Where a robot's wiring leaves the hollow axis of a joint, it has to be tied down so that the twist stays inside the joint. The tie point must lie 14.5 mm to the side of a single M4 thread and 26 to 30 mm above the flat face round it. The bundle is about 7 mm thick and is held by a strap 2.2 mm wide. It runs upright at two of the four places in each robot, and level at the others.

A careless tug at the wiring can reach 20 N. At the level places a cover lies 40 mm above the face. The screw's head is 7 mm across and needs a straight key from above. All is indoors and dry; 6,000 are needed a year.

One bend is enough: a foot under the screw and an upright beside the bundle. The bracket is laser-cut from 1.5 mm DC01, 14 mm wide, and zinc-plated.

The upright's outer face is 11 mm from the screw, so a 7 mm bundle tied against it has its middle at 14.5 mm. Its inner face is 9.5 mm away, which leaves the 7 mm screw head and its key free of the bend. The foot reaches 7 mm behind the screw.

A tug of 20 N at 30 mm bends the upright with 20 x 30 / (14 x 1.5² / 6) = 114 MPa, below the 140 MPa at which this steel begins to yield.

The upright is 34 mm high, 6 mm under the cover. A slot of 6 x 2.5 mm at 26 mm takes the strap, which then passes over the top edge or round the side, to suit the way the bundle runs.

The model, in OpenSCAD:

```openscad
// Cable bracket.

$fn = 96;

CLEAR = 4.5; // M4

BRACKET_SHEET = 1.5;
BRACKET_WIDE = 14;
BRACKET_HEEL = 7;
BRACKET_REACH = 11;
BRACKET_HIGH = 34;
TIE_SLOT = [6, 2.5];
TIE_SLOT_HIGH = 26;

eps = 0.01;

function polar(r, angle) = [r * cos(angle), r * sin(angle)];

// Sheet from heel to reach along x, bent up to high on a radius of its thickness.
module angle_section(heel, reach, high, thick) {
    centre = [reach - 2 * thick, 2 * thick];
    steps = $fn / 4;
    outer = [for (i = [0:steps]) centre + polar(2 * thick, -90 + 90 * i / steps)];
    inner = [for (i = [0:steps]) centre + polar(thick, -90 * i / steps)];
    polygon(concat(
        [[heel, 0]],
        outer,
        [[reach, high], [reach - thick, high]],
        inner,
        [[heel, thick]]
    ));
}

module slot_overall(size) {
    hull()
        for (side = [-1, 1])
            translate([side * (size[0] - size[1]) / 2, 0])
                circle(d = size[1]);
}

difference() {
    rotate([90, 0, 0])
        linear_extrude(BRACKET_WIDE, center = true)
            angle_section(-BRACKET_HEEL, BRACKET_REACH, BRACKET_HIGH, BRACKET_SHEET);

    translate([0, 0, -eps])
        cylinder(d = CLEAR, h = BRACKET_SHEET + 2 * eps);

    translate([0, 0, TIE_SLOT_HIGH])
        rotate([90, 0, 90])
            linear_extrude(BRACKET_REACH + eps)
                slot_overall(TIE_SLOT);
}
```
